- Levels a column that carries a positioning stage. It fills the gap of about half a millimetre between the column's foot and an aluminium deck.
- One lies at each of the foot's four M6 screws, which are 124 x 76 mm apart. With two columns to a machine, that makes 40 a year.
- From the screw's centre, the foot ends 10 mm away in one direction and, at the tightest, 12 mm in the other. The recess of an M8 head begins about 16 mm away.
- The column's top stands 330 mm above the deck, so 0.1 mm too much at one side moves it by up to 0.43 mm.
- The screw clamps with about 9 kN. Thickness must be easy to change at assembly.

Each screw gets its own shim, so the fitter can correct tilt in both directions by changing the two along one side. A single one is changed only to fill a gap at its corner, as the foot would otherwise rock on the other shims. A single sheet under the whole foot could only lift it.

The shim is a 20 mm square, which ends flush with the foot's nearer edge and stays clear of the recess. With its 6.6 mm hole it keeps about 360 mm² of bearing area. The screw's 9 kN then press with 25 MPa, which aluminium bears without a dent.

Stainless sheet, nominally 0.46 mm, is sold in graded thicknesses and does not rust between the faces. The laser cuts the outline and the hole in one go. The corners are rounded 2 mm, so they do not scratch the deck or a finger.

The model, in CadQuery:

```python
"""Column shim."""

import cadquery as cq

CLEARANCE = {2.5: 2.9, 3: 3.4, 4: 4.5, 5: 5.5, 6: 6.6, 8: 9}  # ISO 273 medium
SHIM_T = 0.46  # the usual gauge of a shim; each is picked at assembly
COLUMN_SHIM = 20

result = (
    cq.Workplane("XY")
    .rect(COLUMN_SHIM, COLUMN_SHIM)
    .extrude(SHIM_T)
    .edges("|Z")
    .fillet(2)
    .faces(">Z")
    .workplane(origin=(0, 0, SHIM_T))
    .hole(CLEARANCE[6])
)
```
